- Driven axle of a rail cart, turning at 26 rpm. All positions are from mid-length, alike on both sides.
- Reducer: hollow shaft, 85 F7 bore, 180 mm long, centred, between two 85 mm shaft collars.
- Wheels: hubs from 690 to 792, bore 81.91 mm, shrunk on. The inner end of the bore has a 2 mm chamfer at 45 degrees.
- Seal sleeves, bore 80.1 mm, fill the space between hub and bearing.
- Bearings: 80 mm bore, 33 mm wide, centred at 848, each clamped by an end cap with three M10 screws on a 44 mm circle.
- Keys: 22 x 14 x 90, one per wheel and one for the reducer.
- Load: 42.6 kN per wheel, on the rail at about 738. Torque 487 N m, 974 at peak.
- 60 a year.

Bending rules: 42.6 kN x 110 mm between rail and bearing is 4.7 kN m, reversed at every turn. Quenched and tempered 42CrMo4 shafting of 85 mm fits the reducer as bought. At the wheel's keyway, the weakest section, the stress is about 98 MPa, which leaves room for the notch effect of key and shrink fit.

Apart from the keyways, only the ends need work. They are milled and ground to an 82 mm wheel seat, 0.09 mm tight, and an 80 mm journal. The 1.5 mm step between shaft and wheel seat is a 45 degree cone, on which the hub's chamfer seats. Seat and journal each have a 3 mm lead-in.

The axle is 1,727 mm long, so it ends 1 mm inside the bearings' outer faces and the caps clamp the inner rings.

The three keyways are 9 mm deep and in line. The reducer's key stands 5 mm out of the axle, so in the hollow shaft it bears at 974 / 0.0425 = 23 kN on 68 x 5 mm, or 67 MPa, which a steel key takes easily.

CAD program (CadQuery, mm):

```python
"""Driven axle."""

import math
import cadquery as cq

GAUGE, SIDE_PLAY = 1435, 11  # standard gauge, 18 kg/m rail
SIDES = (1, -1)
PITCH = {3: 0.5, 5: 0.8, 6: 1, 8: 1.25, 10: 1.5, 12: 1.75, 16: 2, 20: 2.5}
WHEEL_W = 102
FLANGE_T = 22
WHEEL_X = (GAUGE - SIDE_PLAY) / 2 - FLANGE_T
AXLE_D, HUB_D, BEARING_BORE = 85, 82, 80  # h7 shafting whose steps are milled and ground, as the lathe is too short
SEAT_D = BEARING_BORE + 0.02
WHEEL_BORE = HUB_D - 0.09
LEAD_IN, HUB_CHAMFERS = 3, (2, 0.5)  # the hub's inner chamfer seats on the axle's shoulder
KEY = (90, 22, 14)
KEY_DEPTH = 9
BEARING_X = 848
BEARING_W = 33
AXLE_END = BEARING_X + BEARING_W / 2 - 1
CAP_SCREW_R = 22


def circle_of(radius, count, start=0):
    return [(radius * math.cos(a := math.radians(start + 360 * k / count)), radius * math.sin(a)) for k in range(count)]


def blind_thread(body, plane, points, d, depth):
    """Tapped to depth and drilled three pitches further."""
    face = cq.Workplane(plane)
    body = body.copyWorkplane(face).pushPoints(points).hole(d, depth)
    return body.copyWorkplane(face).pushPoints(points).hole(d - PITCH[d], depth + 3 * PITCH[d])


WHEEL_KEYS = [(s * (WHEEL_X + WHEEL_W / 2), HUB_D / 2 - KEY_DEPTH) for s in SIDES]  # place and floor of the keyway
REDUCER_KEY = (0, AXLE_D / 2 - KEY_DEPTH)
HUB_END = WHEEL_X + WHEEL_W - 1
AXLE_STEPS = [*[(WHEEL_X + HUB_CHAMFERS[0] + (WHEEL_BORE - d) / 2, d / 2) for d in (AXLE_D, HUB_D)],  # shoulder, wheel seat and journal
              (HUB_END - LEAD_IN, HUB_D / 2), (HUB_END, SEAT_D / 2), (AXLE_END - LEAD_IN, SEAT_D / 2), (AXLE_END, SEAT_D / 2 - 0.5)]
CAP_SCREWS = circle_of(CAP_SCREW_R, 3)
keys = [*WHEEL_KEYS, REDUCER_KEY]

half = [*AXLE_STEPS, (AXLE_END, 0)]
axle = (
    cq.Workplane("XY")
    .polyline([*reversed(half), *[(-x, r) for x, r in half]])
    .close()
    .revolve(360, (0, 0, 0), (1, 0, 0))
)
for x, floor in keys:
    axle = axle.cut(cq.Workplane("XY", origin=(x, 0, floor)).slot2D(*KEY[:2]).extrude(KEY[2]))
for s in SIDES:
    end = cq.Plane(origin=(s * AXLE_END, 0, 0), xDir=(0, 0, 1), normal=(s, 0, 0))
    axle = blind_thread(axle, end, CAP_SCREWS, 10, 18)

result = axle
```
